This plate closes the underside of a robot's cast base and holds the first tie of the cable harness. Positions are from the base's centre, x forward and y left.
- Base: round recess 255 mm across and 5 mm deep, round an opening of 222 mm. Six M4 threads on a 238 mm circle, the first at 30°.
- The base stands on a flat floor, so screw heads must stay inside the recess.
- Harness tie: M6 screw at x 40, y −19, into a clinch nut that needs an 8.7 mm hole. The load is a hand's pull on the cables.
- Coolant that gets in must run out near x −100, y 0, beside a channel under the foot.
- Damp floor, 300 a year.

The plate carries almost nothing, so it is a flat laser-cut disc. I choose mild steel because a clinch nut presses into it and holds, and zinc plating because the floor is wet.

At 254 mm it drops into the 255 recess and overlaps the opening by 16 mm all round. The sheet is 1.9 mm thick, which leaves 3.1 mm below it. An M4 button head is 2.2 mm high, so it clears the floor by 0.9 mm. Six 4.5 mm holes match the base. The 8.7 mm hole takes the nut, which puts the tie's thread inside the base without a bracket. A 6 mm hole at x −100 is the drain.

The model, in build123d:

```python
"""Bottom plate."""

import math
from collections import namedtuple
from build123d import *

X, Y, Z = Vector(1, 0, 0), Vector(0, 1, 0), Vector(0, 0, 1)
CLEAR = {3: 3.4, 4: 4.5, 5: 5.5, 6: 6.6, 8: 9, 10: 11, 12: 14}
Bolts = namedtuple("Bolts", "circle count size start", defaults=(0,))


def facing(at, way):
    """The plane at a point that looks along way."""
    return Plane(at, x_dir=Y if abs(way.X) > 0.5 else X - way * way.X, z_dir=way)


def polar(radius, angle):
    return radius * math.cos(math.radians(angle)), radius * math.sin(math.radians(angle))


def ring(bolts, at=(0, 0, 0), way=Z):
    return [facing(at, way).from_local_coords(polar(bolts.circle / 2, bolts.start + k * 360 / bolts.count)) for k in range(bolts.count)]


def outline(circles, inset=0):
    """The face bounded by arcs (u, v, radius) and their tangents, anticlockwise; a negative radius is a hollow."""
    circles = [(Vector(u, v), r - inset) for u, v, r in circles]
    normals = []
    for (a, ra), (b, rb) in zip(circles, circles[1:] + circles[:1]):
        along, lean = (b - a).normalized(), (ra - rb) / (b - a).length
        normals.append(along * lean + along.cross(Z) * math.sqrt(max(round(1 - lean ** 2, 12), 0)))
    rim = []
    for k, (centre, r) in enumerate(circles):
        onward, onward_r = circles[(k + 1) % len(circles)]
        rim.append(Edge.make_tangent_arc(centre + normals[k - 1] * r, Z.cross(normals[k - 1]), centre + normals[k] * r))
        start, end = centre + normals[k] * r, onward + normals[k] * onward_r
        if (end - start).length > 0.001:
            rim.append(Edge.make_line(start, end))
    return Face(Wire(rim))


DRAIN_AT = (-100, 0)
DRAIN = 6
BOTTOM_PLATE = 254
BOTTOM_SHEET = 1.9
BOTTOM_BOLTS = Bolts(238, 6, 4, 30)
Blank = namedtuple("Blank", "thickness outline holes windows slots taps", defaults=((), (), (), ()))
SLIDE = 3


def screw_holes(points, size):
    return [(x, y, CLEAR[size]) for x, y, *_ in map(tuple, points)]


CLINCH_AT = (40, -19)
CLINCH_SHANK = (8.7, 0.9)
BOTTOM_COVER = Blank(BOTTOM_SHEET, BOTTOM_PLATE, [*screw_holes(ring(BOTTOM_BOLTS), 4), (*CLINCH_AT, CLINCH_SHANK[0]), (*DRAIN_AT, DRAIN)])


def blank_face(blank):
    with BuildSketch() as sketch:
        if isinstance(blank.outline, list):
            add(outline(blank.outline))
        else:
            Circle(blank.outline / 2)
        for x, y, diameter in blank.holes:
            with Locations((x, y)):
                Circle(diameter / 2, mode=Mode.SUBTRACT)
        for x, y, width, angle in blank.slots:
            with Locations((x, y)):
                SlotCenterToCenter(SLIDE, width, angle, mode=Mode.SUBTRACT)
        for window in blank.windows:
            add(outline(window), mode=Mode.SUBTRACT)
    return sketch.face()


blank = BOTTOM_COVER

with BuildPart() as part:
    extrude(blank_face(blank), blank.thickness, dir=Z)
    if blank.taps:
        with Locations(*blank.taps[0]):
            Hole(blank.taps[1] / 2)

result = part.part
```
